- Job: guides the rotor of a palm-sized quadcopter's motor, holds it down, and centres the propeller.
- Heights in mm from the motor's mounting face.
- Two ball bearings, bore 1.5: the lower one's underside is at 0, the upper one's top at 6.8. Inner rings are 2.4 across; the outer rings begin at 2.5.
- Rotor cap: bore 2.0 from 7.4 to 9.4, pressed on. It must not sink below 7.4.
- Propeller hub: bore 1.5, from 9.4 to 14.4.
- Below: a 0.2 washer and an E-clip size 1.2, 0.3 thick, in a hole 4 wide and 2 deep.
- Thrust 1.5 N upward, 41,000 rpm loaded; crashes hit the propeller.
- 12,000 a year.

A 1.5 mm shaft that takes crash knocks has to be hard, and it needs a larger collar and a flange. At 12,000 a year, heading these from 420 wire wastes less than turning them. The shaft is then hardened and ground.

It is 1.494 mm in the bearings, a sliding fit. The 2.02 mm collar is pressed into the cap up to a 2.7 mm flange, which fixes the cap at 7.4. Under the flange a 2.1 mm shoulder, 0.15 mm high, touches the upper inner ring alone, so the flange can't rub the outer ring.

The clip's groove is 1.2 mm across and leaves 0.15 mm of end play with the washer in. The tail ends 1.3 mm below the face, inside the 2 mm hole. The top stops at 14.2, just below the propeller hub's upper face.

CAD program (FreeCAD, mm):

```python
"""Motor shaft."""

import FreeCAD as App
import Part
from FreeCAD import Vector

TUBE_TOP = 6.8
SHAFT_D = 1.5
HUB_Z = 7.4
COLLAR_D = 2.0
CLIP_T = 0.3
CLIP_GROOVE = 1.2
CLIP_GROOVE_W = 0.34
SHAFT_TAIL = 1.3
SHIM_T, END_PLAY = 0.2, 0.15  # the stack scatters by 0.12 at worst; a loose motor takes a 0.3 or 0.4 shim
CLIP_SEAT, SHAFT_TAIL_D = -SHIM_T - CLIP_T - END_PLAY, 1.45
COLLAR_TOP, SHAFT_TOP, COLLAR_PRESS, SHAFT_PLAY = 9.3, 14.2, 0.02, 0.006
FLANGE_D, SHOULDER_D, SHOULDER_H = 2.7, 2.1, 0.15


def make_shaft():
    """The collar is pressed into the bell up to the flange, whose shoulder bears on the upper inner ring alone."""
    r, collar, groove, tail = (SHAFT_D - SHAFT_PLAY) / 2, (COLLAR_D + COLLAR_PRESS) / 2, CLIP_GROOVE / 2, SHAFT_TAIL_D / 2
    groove_top, flange = CLIP_SEAT + CLIP_GROOVE_W, TUBE_TOP + SHOULDER_H
    section = [(0, -SHAFT_TAIL), (tail - 0.15, -SHAFT_TAIL), (tail, 0.15 - SHAFT_TAIL), (tail, CLIP_SEAT), (groove, CLIP_SEAT), (groove, groove_top), (tail, groove_top), (r, 0), (r, TUBE_TOP),
               (SHOULDER_D / 2, TUBE_TOP), (FLANGE_D / 2, flange), (FLANGE_D / 2, HUB_Z), (collar, HUB_Z), (collar, COLLAR_TOP - 0.15), (collar - 0.1, COLLAR_TOP),
               (r, COLLAR_TOP), (r, SHAFT_TOP - 0.15), (r - 0.15, SHAFT_TOP), (0, SHAFT_TOP)]
    profile = Part.makePolygon([Vector(x, 0, z) for x, z in section + section[:1]])
    return Part.Face(profile).revolve(Vector(0, 0, 0), Vector(0, 0, 1), 360)


result = make_shaft()
Part.show(result)
```
